Please design the grip for a lock pin that users of a folding camera drone pull out by hand, sometimes with cold fingers. The pin is stainless steel, 3.96 mm in diameter, and its tail stands 8 mm out of the bracket's flat face when it is home. A latch groove, 3.1 mm in diameter, ends at that face and widens to the full pin over the tail's first 0.4 mm; it must stay free of adhesive. The tail's end is chamfered 0.4 mm. Your part goes on that tail for good and also sets how far the pin goes in, by resting on the face. The hole in the face is chamfered to 4.8 mm, so the grip must bear outside that.

Count on a pull of 50 N. A pivot clip lies close by, so stay within 28 mm diameter round the pin. The edge of the plate under the bracket stands 1 mm out of the face, so next to the face stay within 14 mm. It lives outdoors, in full view. Four go on each aircraft, 4,000 a year.

Fingers need an edge to pull on, and the pin needs a flat stop. A turned aluminium knob gives both in one piece, and anodising suits the weather and the look.

A 4 mm hole, 8 mm deep, takes the whole tail, which is bonded against the hole's floor, so the knob's end face lands level with the bracket. Between the groove's flank and the chamfer on the tail's end, the bond covers π × 4 × 7.2 = 90 mm², so a 50 N pull loads it with only 0.6 MPa. Adhesive that squeezes out is wiped from the groove before it sets. Neither piece needs a thread or a cross pin.

The neck is 6.5 mm in diameter. It bears outside the 4.8 mm chamfer and leaves a 1.25 mm wall round the pin. After 6 mm it widens on a cone to a 9 mm head, behind which two fingertips hook. The knob is 11 mm long, which leaves 3 mm of metal over the tail, and the head's outer edge is chamfered 0.5 mm for the hand. At 9 mm it stays well inside the 28 mm allowed, and the neck well inside the 14 mm next to the face.

The part in CadQuery (millimetres):

```python
"""Pin knob. The pin's end is bonded against the floor of its hole."""

import cadquery as cq

LOCK_TAIL = 8
KNOB_D = 9
KNOB_L = 11
KNOB_NECK = 6.5
KNOB_BORE = 4

r = KNOB_D / 2
knob = (
    cq.Workplane("XZ")
    .polyline([
        (0, 0),
        (KNOB_NECK / 2, 0),
        (KNOB_NECK / 2, KNOB_L - 5),
        (r, KNOB_L - 3.5),
        (r, KNOB_L - 0.5),
        (r - 0.5, KNOB_L),
        (0, KNOB_L),
    ])
    .close()
    .revolve(360, (0, 0, 0), (0, 1, 0))
)
knob = knob.cut(cq.Workplane("XY").circle(KNOB_BORE / 2).extrude(LOCK_TAIL))

result = knob
```
